- Hinges a cylinder's rod to the link arm of a robot.
- Datum: floor of a recess in the arm's outer side, inward positive. From there a Ø72 counterbore goes 8 deep, then a Ø40 bore runs to 133, where it is open; a reducer's flange stands 68 behind that end.
- The bore crosses an outer wall from 8 to 22, a gap from 22 to 64, and solid metal beyond.
- In the gap swings a spherical bearing of Ø40 bore, 40 wide.
- An M12 set screw reaches the bore radially, 93 from the datum.
- Load: 45 kN across the pin in quick moves, 62 kN at worst, swinging with every cycle.
- The pin must come out toward the recess for service.
- One per robot, 150 a year.

Bending across the gap sizes this pin. Taking its supports as 56 apart and the load as spread over the 40 mm bearing, 62 kN gives 62 x (56/4 - 40/8) = 558 N m, or about 89 MPa in Ø40. The load repeats with every cycle, so the steel is 42CrMo4, turned from a slug.

The shank is Ø39.96, to slide in by hand, and ends at 132.5 with a 1 mm chamfer. It runs far into the solid side, which gives it a long hold where the outer wall is only 14 thick.

A head of Ø71.8 x 8 fills the counterbore flush and stops the pin going in too far. Against coming out, the set screw stands in a groove 12.4 wide and Ø34 at its floor. The groove goes all round, so the pin can be pushed in at any angle. It begins 23 beyond the gap, away from the highest bending.

For service, a plain head would leave the pin stuck: it lies flush with 0.1 round it and nothing to pull on, and the 68 behind the bore leave no room to drive the pin out with a hammer. So the head's outer face has a central M12 thread, 20 deep, for a puller, which draws the pin out toward the recess once the cylinder's pressure is let off and the set screw is backed out of the groove. The thread's core hole ends 25 deep, well short of the gap's middle at 43, and takes less than 1% off the pin's section modulus.

The model, in build123d:

```python
"""Rod pin. z = 0 is the recess's floor, and z points out of the arm: what the brief counts inward is negative here."""

import math
from typing import NamedTuple
from build123d import *

DOWN = (0, 0, -1)
LEAD_IN = 0.5
RING_LEAD_IN = (1.2, 30)  # of a seat that an O-ring enters: how far it widens a side, and its angle
PLAY = 0.04  # on a diameter; it comes off the shaft

# ISO 4762 by thread: pitch, head, key, clearance hole, counterbore
METRIC = {12: (1.75, 18, 10, 13.5, 20)}
TAP_DRILL = {12: 10.2}


class Bore(NamedTuple):
    """Round cuts that go down from the frame's XY plane. how: face, seat, sink (milled), drill, ream or tap."""

    how: str
    at: Location
    d: float
    depth: float
    spots: list = [(0, 0)]
    rough: float = 0  # the hole that is there before, or the island that a face leaves
    through: bool = False
    pitch: float = 0  # of a fine thread
    sealed: bool = False  # an O-ring enters this seat
    travel: float = 0  # a slot, whose ends lie so far to each side along y
    countersink: float = 0  # of a blind thread

    @property
    def lead(self):
        return self.pitch or METRIC[self.d][0]

    @property
    def core(self):
        return self.d - self.pitch if self.pitch else TAP_DRILL[self.d]

    @property
    def drilled(self):
        return self.depth if self.through else self.depth + 3 * self.lead


def broken(points):
    """Corners (r, z) or (r, z, chamfer) of a closed profile, with the chamfers laid in."""
    out = []
    for before, (r, z, *edge), after in zip(points[-1:] + points[:-1], points, points[1:] + points[:1]):
        for other in (before, after) if edge else ():
            share = edge[0] / math.dist(other[:2], (r, z))
            out.append((round(r + (other[0] - r) * share, 4), round(z + (other[1] - z) * share, 4)))
        if not edge:
            out.append((r, z))
    return out


def turned(points, at=Location()):
    """The solid of a profile (r, z) about the frame's z."""
    return revolve(Face(Wire.make_polygon([(r, 0, z) for r, z in broken(points)])), Axis.Z, mode=Mode.PRIVATE).solid().moved(at)


def cutter(bore):
    r, low = bore.d / 2, -bore.depth
    if bore.how == "tap" and not bore.through:
        mouth = [(bore.countersink / 2, 0), (r, r - bore.countersink / 2)] if bore.countersink else [(r, 0)]
        return turned([(0, 0), *mouth, (r, low), (bore.core / 2, low), (bore.core / 2, -bore.drilled), (0, -bore.drilled)])
    if bore.travel:
        return slab(hull((0, -bore.travel, r), (0, bore.travel, r)), DOWN, bore.depth)
    if bore.how == "seat":
        wide, angle = RING_LEAD_IN if bore.sealed else (LEAD_IN, 45)
        return turned([(0, 0), (r + wide, 0), (r, -wide / math.tan(math.radians(angle))), (r, low), (0, low)])
    inner = bore.rough / 2 if bore.how == "face" else 0
    return turned([(inner, 0), (r, 0), (r, low), (inner, low)])


def machine(bores):
    """Cuts the bores out of the part that is being built: first the milled ones, then the holes."""
    for kinds in (("face",), ("seat", "sink", "bore"), ("drill", "ream", "tap")):
        if tools := [cutter(b).moved(b.at * Pos(x, y)) for b in bores if b.how in kinds for x, y in b.spots]:
            add(tools, mode=Mode.SUBTRACT)


def hull(first, second, plane=Plane.XY):
    """The face round two circles (u, v, r), as a belt lies."""
    (a, ra), (b, rb) = ((Vector(u, v), r) for u, v, r in (first, second))
    way = (b - a).normalized()
    left, right = (way.rotate(Axis.Z, s * math.degrees(math.acos((ra - rb) / (b - a).length))) for s in (1, -1))
    return plane * Face(Wire([Edge.make_three_point_arc(a + left * ra, a - way * ra, a + right * ra), Edge.make_line(a + right * ra, b + right * rb),
                              Edge.make_three_point_arc(b + right * rb, b + way * rb, b + left * rb), Edge.make_line(b + left * rb, a + left * ra)]))


def slab(outline, way, depth):
    return Solid.extrude(outline if isinstance(outline, Face) else Face(outline), Vector(way) * depth)


PIN_RECESS = -283
ROD_PIN_D = 40
PIN_SET_Y = -190


def ring(inner, outer, low, high):
    return turned([(inner, low), (outer, low), (outer, high), (inner, high)])


class Turning(NamedTuple):
    """Profiles (r, z) or (r, z, chamfer), both with z rising; grooves are (floor radius, z from, z to)."""

    outside: list
    inside: list = []
    grooves: list = []
    inner_grooves: list = []

    def outline(self):
        z0, z1 = self.outside[0][1], self.outside[-1][1]
        inside = self.inside or [(0, z0), (0, z1)]
        return [*self.outside, *inside[::-1]]


def steps(z, *runs, edge=0.5):
    """A stepped profile from z, of (diameter, to z) runs; a diameter of 0 is solid. Both ends are chamfered, and a step between two fits is a taper."""
    points = []
    for d, end in runs:
        taper = 1 if points and abs(d / 2 - points[-1][0]) < 0.025 else 0
        points += [(d / 2, z + taper), (d / 2, end)]
        z = end
    return [(*p, min(edge, abs(points[k][1] - points[1 if k == 0 else -2][1]) / 3)) if k in (0, len(points) - 1) and p[0] else p for k, p in enumerate(points)]


def turn(piece):
    add(turned(piece.outline()))
    for floor, low, high in piece.grooves:
        add(ring(floor, 200, low, high), mode=Mode.SUBTRACT)
    for floor, low, high in piece.inner_grooves:
        add(ring(0, floor, low, high), mode=Mode.SUBTRACT)


PIN_GROOVE = 17  # the set screw stands in it
ROD_PIN_PIECE = Turning(steps(-132.5, (ROD_PIN_D - PLAY, -8), (71.8, 0), edge=1), [], [(PIN_GROOVE, PIN_RECESS - PIN_SET_Y - 6.2, PIN_RECESS - PIN_SET_Y + 6.2)])
piece = ROD_PIN_PIECE
PULLER_THREAD = Bore("tap", Location(), 12, 20)  # in the head's outer face; the pin is drawn out by it
bores = [PULLER_THREAD]

with BuildPart() as part:
    turn(piece)
    machine(bores)

result = part.part
```
